- Covers a 40 mm loudspeaker in the sloping top of an outdoor robot, lets its voice out and keeps stones of 2.5 mm and more from the cone.
- Datum: centre of the round sound opening, 36 mm in diameter, in a plastic wall 3 mm thick.
- Flat field round it: 55 mm to each side, 40 up the slope, 65 down.
- Two screw access holes of 8.4 mm lie 44 mm to each side and 31 up the slope; they stay free.
- It should not stand above the wall's surface, and at least 1.5 mm of wall must remain under it.
- Rain, sun, cleaning with a brush.
- Need: 80 a year.

Stones of 2.5 mm must stay out, so the holes are 2 mm. They stand on a 5 mm grid, and I keep only the 37 whose centres lie within 16 mm of the middle. The farthest hole then ends at 16.8 mm, inside the opening's radius of 18, and none is blind.

The sheet is 5052 aluminium, 1 mm thick. Let into the wall flush, it leaves 2 mm of plastic behind it. Its outline of 66 x 56 mm gives at least 10 mm of land all round the opening for a bond, and its edge stays about 8 mm from the screw access holes. The corners have a radius of 3.

The laser cuts holes and outline in one pass. After deburring, the plate is painted against the weather.

The part in build123d (millimetres):

```python
"""Speaker grille."""

import math
from build123d import *

UP = (Align.CENTER, Align.CENTER, Align.MIN)


def border(corners):
    """A closed wire through corners (x, y) or (x, y, radius)."""
    runs = []
    for before, here, after in zip(corners[-1:] + corners[:-1], corners, corners[1:] + corners[:1]):
        p, r = Vector(*here[:2]), here[2] if len(here) > 2 else 0
        a, b = (Vector(*before[:2]) - p).normalized(), (Vector(*after[:2]) - p).normalized()
        half = math.acos(max(-1, min(1, a.dot(b)))) / 2
        runs.append([p + a * (r / math.tan(half)), p + (a + b).normalized() * (r / math.sin(half) - r), p + b * (r / math.tan(half))] if r else [p])
    edges = []
    for run, following in zip(runs, runs[1:] + runs[:1]):
        if len(run) > 1:
            edges.append(Edge.make_three_point_arc(*run))
        if (following[0] - run[-1]).length > 1e-6:
            edges.append(Edge.make_line(run[-1], following[0]))
    return Wire(edges)


def sketch(corners, plane=Plane.XY):
    """The face inside such an outline, looking along the plane's normal."""
    face = Face(border(corners))
    return plane * (face if face.normal_at().Z > 0 else -face)


def box_of(x0, x1, y0, y1, r=0):
    return [(x0, y0, r), (x1, y0, r), (x1, y1, r), (x0, y1, r)]


def rod(d, z0, z1, at=((0, 0),), plane=Plane.XY, mode=Mode.ADD):
    with Locations(*[plane.location * Pos(x, y, min(z0, z1)) for x, y in at]):
        Cylinder(d / 2, abs(z1 - z0), align=UP, mode=mode)


def bore(d, z0, z1, at=((0, 0),), plane=Plane.XY):
    rod(d, z0, z1, at, plane, Mode.SUBTRACT)


GRILLES = {"microphone": (24, 26), "speaker": (78, 56)}  # distance of the centre from the slope's upper edge (not used here), length along the slope
GRILLE_W, GRILLE_T, GRILLE_HOLE, GRILLE_PITCH = 66, 1, 2, 5
SPEAKER_D = 40


def grille_outline(name):
    return box_of(-GRILLE_W / 2, GRILLE_W / 2, -GRILLES[name][1] / 2, GRILLES[name][1] / 2, 3)


def grille_holes(d):
    return [(i * GRILLE_PITCH, j * GRILLE_PITCH) for i in range(-3, 4) for j in range(-3, 4) if math.hypot(i, j) * GRILLE_PITCH < d / 2 - 4]


name = "speaker"
d = SPEAKER_D

with BuildPart() as plate:
    extrude(sketch(grille_outline(name)), GRILLE_T)
    bore(GRILLE_HOLE, 0, GRILLE_T, grille_holes(d))

result = plate.part
```
